- A small keel under each tail boom's end fitting. It adds side area and is the first thing to touch if the aeroplane lands nose-high.
- Datum: underside of the fitting at its front end; x aft, z up.
- The fitting is 153 mm long, 26 mm wide and 32 mm high. The rudder's root turns 33 mm above the datum, behind the fitting.
- Two upright 4 mm rods come down at x = 76 and 146 mm, to z = -52.
- Runway at z = -322 when level; main axle 775 mm ahead, wheel radius 38 mm. Keep clear up to 14° nose-up, but touch before the propeller does at 16°.
- About 5 N of side load in flight, and scrapes.
- Far aft, so every gram counts.
- Two a year.

The touch angle sets the depth. With the lower rear corner at x = 216 and z = -60, it meets the runway at about 15°, between the two limits.

I print it in PA12 powder as a shell with walls of 0.8 to 1.2 mm. Nylon is tough enough to scrape, and printing gives a hollow, swept shape without tools. The leading edge slopes back from x = 19 mm under the fitting to 52 mm at the foot. Thickness falls from about 15 mm to 12 mm.

A 2 mm web near the foot ties the flanks together. The two rods are glued in 4.2 mm bores through the 1.6 mm roof and this web, so they are held at two heights. A 6 mm hole from above passes through the web and lets the powder out of both cells.

Behind the fitting the fin continues up to z = 30, solid, and stops 3 mm below the rudder.

The part in FreeCAD (millimetres):

```python
"""Lower fin. A thin shell, glued on two carbon rods. The origin is under the fitting's front."""

import math

import FreeCAD as App
import Part
from FreeCAD import Vector

PLAY = 0.2
PRINT_WALL = 0.8
BOOM_Z = 338
FITTING_X = 1320
FITTING_END = 1473
FITTING_H = 32
FITTING_WALL = 1.6
FIN_ROOT_T = 14
FIN_TIP_T = 10
KEEL_BOTTOM, KEEL_ROOT, KEEL_TIP = 262, (1322, 1518), (1372, 1536)  # the lower fin
FIN_SPARS = [(1396, 160), (1466, 250)]  # x and length
FIN_SPAR_D, FIN_SPAR_Z = 4, 270
Z = Vector(0, 0, 1)


def block(x0, x1, y0, y1, z0, z1):
    return Part.makeBox(x1 - x0, y1 - y0, z1 - z0, Vector(x0, y0, z0))


def rod(start, direction, diameter, length):
    return Part.makeCylinder(diameter / 2, length, Vector(*start), direction)


def foil(z, front, back, thickness, edge):
    """A level section: an elliptic nose, and straight flanks back to an edge of that thickness."""
    widest = front + 0.4 * (back - front)
    ellipse = Part.Ellipse(Vector(widest, 0, z), widest - front, thickness / 2)
    nose = Part.ArcOfEllipse(ellipse, math.pi / 2, 3 * math.pi / 2).toShape()
    flanks = Part.makePolygon([
        Vector(widest, -thickness / 2, z),
        Vector(back, -edge / 2, z),
        Vector(back, edge / 2, z),
        Vector(widest, thickness / 2, z),
    ])
    return Part.Wire([nose] + flanks.Edges)


bottom, top, wall = KEEL_BOTTOM - (BOOM_Z - FITTING_H / 2), FITTING_H - 2, PRINT_WALL


def section(z, inset):
    f = (top - z) / (top - bottom)
    front, back = (root + (tip - root) * f - FITTING_X for root, tip in zip(KEEL_ROOT, KEEL_TIP))
    return foil(z, front + 4 * inset, back - 22 * inset, FIN_ROOT_T + 2 + (FIN_TIP_T - FIN_ROOT_T) * f - 2.4 * inset, 1.6)


fin = Part.makeLoft([section(bottom, 0), section(top, 0)], True, True)
for z0, z1 in ((bottom + wall, bottom + 12), (bottom + 14, -FITTING_WALL)):
    fin = fin.cut(Part.makeLoft([section(z0, wall), section(z1, wall)], True, True))
fin = fin.cut(block(-10, FITTING_END - FITTING_X + PLAY, -20, 20, 0, top + 1))
fin = fin.cut(rod((100, 0, 0), Vector(0, 0, -1), 6, -bottom - 6))  # lets the powder out
for x, _ in FIN_SPARS:
    fin = fin.cut(rod((x - FITTING_X, 0, FIN_SPAR_Z - (BOOM_Z - FITTING_H / 2)), Z, FIN_SPAR_D + PLAY, -bottom))

result = fin
Part.show(result)
```
